- End cap on one side of an arm's elbow. It holds a tapered roller bearing in place and seals round the pin that runs out through it.
- Datum: the outer face of the bearing's iron housing.
- Housing: bore 90 mm, face 130 across, six M6 threads on a 110 circle, 16 deep.
- Inside, a shim ring 80 × 90 × 1 lies on the bearing's outer ring. Its face is 9.25 below the datum, and the cap presses on it.
- Pin: 50 mm, swinging. Seal to fit: 50 × 65 × 8.
- The next part on the pin starts 40 outside the datum.
- Outward thrust about 7 kN. Grease inside, sawdust outside.
- One on each arm, so 400 a year.

The cap has to push on a ring deep in the bore and hold a seal, all on one axis, so I turn it from C45 bar. Its spigot is 89.88 across and 9.25 long, and meets the shim as the flange meets the housing. The shim's thickness then sets the preload, and the cap stays the same for every arm. The spigot is hollowed to 81, so it presses only near the outer ring and stays clear of the cage.

The flange is 130 across and 14 thick. The seal's 65 bore is sunk 8 into the outer face. Behind it a web of 10 remains, with a hole of 54 that clears the pin by 2.

Six M6 screws share the thrust at about 1.2 kN each. Their heads are sunk 6.5, so nothing stands out toward the moving neighbour.

The part in FreeCAD (millimetres):

```python
"""Seal cap."""

import math
import FreeCAD as App
import Part
from FreeCAD import Vector

PLAY = 0.06
GAP = 5
CLEAR = 6.6  # M6
CAP_HEAD = 10  # ISO 4762: head of an M6
FORK_BEARING_OUTER, FORK_BEARING_WIDE = 90, 24.75
ELBOW_SEAL_OUTER, ELBOW_SEAL_WIDE = 65, 8


def circle_of(d, count, first=0):
    angles = [math.radians(first + 360 * k / count) for k in range(count)]
    return [(d / 2 * math.cos(a), d / 2 * math.sin(a)) for a in angles]


EAR_T = 55
EAR_PAD = 130
STUB_COLLAR = 25
FORK_SHIM_WIDE = 1  # on the outer ring of the 32210, clear of its cage; chosen at assembly to set the preload
FORK_SPIGOT = EAR_T + GAP - STUB_COLLAR - FORK_BEARING_WIDE - FORK_SHIM_WIDE
FORK_CAP_T = 14
FORK_CAP_SPOTS = circle_of(110, 6)

chamfer = 0.5
spigot_r = FORK_BEARING_OUTER / 2 - PLAY
pad_r = EAR_PAD / 2
recess_r = 81 / 2
bore_r = 54 / 2
seal_r = ELBOW_SEAL_OUTER / 2
seal_z = FORK_CAP_T - ELBOW_SEAL_WIDE

# (radius, z); every outer corner is chamfered
SEAL_CAP_PROFILE = [
    (spigot_r - chamfer, -FORK_SPIGOT),
    (spigot_r, -FORK_SPIGOT + chamfer),
    (spigot_r, 0),
    (pad_r - chamfer, 0),
    (pad_r, chamfer),
    (pad_r, FORK_CAP_T - chamfer),
    (pad_r - chamfer, FORK_CAP_T),
    (seal_r + chamfer, FORK_CAP_T),
    (seal_r, FORK_CAP_T - chamfer),
    (seal_r, seal_z),
    (bore_r + chamfer, seal_z),
    (bore_r, seal_z - chamfer),
    (bore_r, -4 + chamfer),
    (bore_r + chamfer, -4),
    (recess_r, -4),
    (recess_r, -FORK_SPIGOT + chamfer),
    (recess_r + chamfer, -FORK_SPIGOT),
]

points = [Vector(r, 0, z) for r, z in SEAL_CAP_PROFILE]
face = Part.Face(Part.makePolygon(points + points[:1]))
cap = face.revolve(Vector(0, 0, 0), Vector(0, 0, 1), 360)

# clearance holes with counterbores
sunk = 6.5
counterbore = CAP_HEAD + 1.5
FORK_CAP_HOLES = []
for x, y in FORK_CAP_SPOTS:
    hole = Part.makeCylinder(CLEAR / 2, FORK_CAP_T + 2, Vector(x, y, -1))
    head = Part.makeCylinder(counterbore / 2, sunk + 1, Vector(x, y, FORK_CAP_T - sunk))
    FORK_CAP_HOLES.append(hole.fuse(head))

result = cap.cut(FORK_CAP_HOLES)
Part.show(result)
```
